Under the lift of a small robot, a plastic drive sleeve turns at about 20 rpm on a fixed disc, and this piece goes between them. Heights are taken from the sleeve's flat underside, which spans diameters 50 to 87.6 mm. The sleeve's 50 mm hub passes down through the middle. The disc's top lies 1 mm lower; it is 68 mm across with a 51.4 mm bore, and a seat up to 1.5 mm deep may be let into it. The downward force is 6 N in normal use and 70 N when the lift stalls. Friction comes straight off the lifting force, the piece must not turn with the sleeve, and nobody will oil it. The need is 150 a year.

Low friction without oil at slow speed suits PTFE, and a flat ring can be cut from sheet by water jet. It must not be laser-cut, as burning PTFE gives off poisonous fluorine fumes. Sheet of 2 mm sits half in a 1 mm deep seat and stands 1 mm proud, which fills the gap.

The bore is 50.8 mm, 0.4 mm clear of the hub all round, and the ring is 59 mm across. That gives about 700 mm² of contact, or 70 / 700 = 0.1 MPa in a stall, so creep is no concern.

Two tabs, 5 mm wide and reaching 32 mm from the axis, lie in matching notches of the seat and keep the washer still. At a friction of 0.1 the stalled sleeve drags with 70 × 0.1 × 27.5 = 190 N mm, about 3 N on each tab.

The part in CadQuery (millimetres):

```python
"""Thrust washer. Its underside is z = 0, 2 mm below the sleeve's underside."""

import cadquery as cq

SHEET_T = 2
WASHER_R, WASHER_BORE_R, TAB_R, TAB_W = 29.5, 25.4, 32, 5  # thrust washer, with two tabs that keep it still

tabs = (
    cq.Workplane("XY")
    .rect(TAB_W, 2 * TAB_R)
    .extrude(SHEET_T)
    .edges("|Z")
    .fillet(1)
)

washer = (
    cq.Workplane("XY")
    .circle(WASHER_R)
    .extrude(SHEET_T)
    .union(tabs)
    .faces(">Z")
    .workplane(origin=(0, 0, 0))
    .hole(2 * WASHER_BORE_R)
)

result = washer
```
